- Job: closes the top of a pocket in a robot's base, guides the tilting stop pin that stands in it, and takes the pin's push at the end of the base axis's travel.
- Datum: the pin's upright axis, on the base's flat pad. The pad measures 50 x 124; "along" means its long side.
- Pocket in the pad: 23 wide, 50 along. Two M8 threads, 16 deep, lie 48 either way along; their screws are of grade 12.9.
- Pin: Ø22, pivoted 38 below the pad. It must tilt 15° either way along.
- Load: 11 kN on the pin, 113 above its pivot. It comes from the base axis's peak torque of 2,170 Nm, 198 from that axis.
- A rubber boot with a foot of 46 x 78 stands on top and needs a flat rim to rest on.
- Surroundings: dust, spatter and coolant mist.
- 1,000 a year.

The plate has to let the pin lean 15° and then catch it. I take 5 mm S235, laser-cut and painted, with the pad's own 50 x 124 outline.

At the plate's top face, 43 above the pivot, the tilted pin reaches 43 x tan 15° + 11 / cos 15° = 22.9 from the middle. A slot 50 long gives 25 and leaves 2 to spare. It is 24 wide, 1 clear on each side. Its corners have the pin's own radius of 11, so the pin meets a nearly round end that fits it closely.

When the pin leans on that end, the plate takes 11 x 113 / 43 = 28.9 kN. Spread over two M8 screws in 5 mm of steel that is 28,900 / (2 x 8 x 5) = 361 MPa in the holes. This is above the yield of S235, 235 MPa, but a hole of 9 whose middle lies 14 from the plate's end tears out only at 2.5 x 14 / (3 x 9) x 360 = 467 MPa, or 373 with the usual factor of 1.25. So the plate holds, with little in hand. Its holes and the slot's edge may be dented, and after such a hit it must be replaced. Each screw has 14,450 / 36.6 = 395 MPa of shear, where grade 12.9 bears 0.5 x 1,200 / 1.25 = 480. Between slot and screw hole 18.5 of steel remains.

The boot's foot covers the slot and rests on the steel around it.

The model, in CadQuery:

```python
"""Stop plate."""

import cadquery as cq

CLEAR = {3: 3.4, 4: 4.5, 5: 5.5, 6: 6.6, 8: 9, 10: 11, 12: 13, 16: 18.5}
STOP_D = 22
STOP_BOLT = 48
STOP_PLATE_T = 5

window = (
    cq.Workplane("XY")
    .rect(STOP_D + 2, 50)
    .extrude(STOP_PLATE_T)
    .edges("|Z")
    .fillet(11)
)

plate = (
    cq.Workplane("XY")
    .rect(50, 124)
    .extrude(STOP_PLATE_T)
    .edges("|Z")
    .fillet(12)
    .cut(window)
)

bolt_holes = (
    cq.Workplane("XY")
    .pushPoints([(0, s * STOP_BOLT) for s in (1, -1)])
    .circle(CLEAR[8] / 2)
    .extrude(STOP_PLATE_T)
)

result = plate.cut(bolt_holes)
```
